- The bar is the cutting edge of a dozer blade that levels damp sand with stones in it. It wears out and must be changed on site.
- It is bolted to the front of an aluminium skin, 4.8 mm thick and 1,800 mm wide.
- Datum: the skin's lower edge. Eight 9 mm holes for M8 bolts lie 23 mm above it, 240 mm apart and centred on the width.
- The skin must never touch the ground, even when the bar is half worn.
- Ribs back the skin; the widest gap between them is 354 mm.
- Load: 2.2 kN backward, at worst on one stone midway between two ribs.
- Five a year, plus spares.

Sand wears by scratching, so hardness counts most. I use 450 HB wear plate, 6.35 mm thick, laser-cut to 1,800 × 76 mm.

- 50 mm laps the skin and 26 mm stands below it. Half of that can wear away before the skin comes near the ground.
- On a stone midway between ribs, 2,200 × 354 / 4 = 195 N m bends the bar. With no help from the skin that is about 400 MPa, a third of this steel's yield.
- The lower edge is ground to 30° from behind and leaves a 1 mm land in front. The bar cuts in easily, and the land keeps the edge from chipping.
- The eight 9 mm holes are 27 mm from the upper edge, and are cut with the outline because this plate is slow to drill.

Eight bolts change it.

The part in CadQuery (millimetres):

```python
"""Wear bar. Its upper edge lies on the Y axis, its bevelled edge at +X."""

from math import radians, tan
import cadquery as cq

T6 = 6.35
BLADE_WIDE = 1800
WEAR_WIDE = 76
WEAR_BOLTS = 8
WEAR_PITCH = 240
WEAR_BOLT_AT = 27
WEAR_BEVEL = 30
WEAR_LAND = 1

heel = WEAR_WIDE - (T6 - WEAR_LAND) / tan(radians(WEAR_BEVEL))

bar = (
    cq.Workplane("XZ")
    .polyline([(0, 0), (WEAR_WIDE, 0), (WEAR_WIDE, WEAR_LAND), (heel, T6), (0, T6)])
    .close()
    .extrude(BLADE_WIDE / 2, both=True)
)

bolt_holes = (
    cq.Workplane("XY", origin=(WEAR_BOLT_AT, 0, 0))
    .rarray(1, WEAR_PITCH, 1, WEAR_BOLTS)
    .circle(9 / 2)
    .extrude(T6)
)

result = bar.cut(bolt_holes)
```
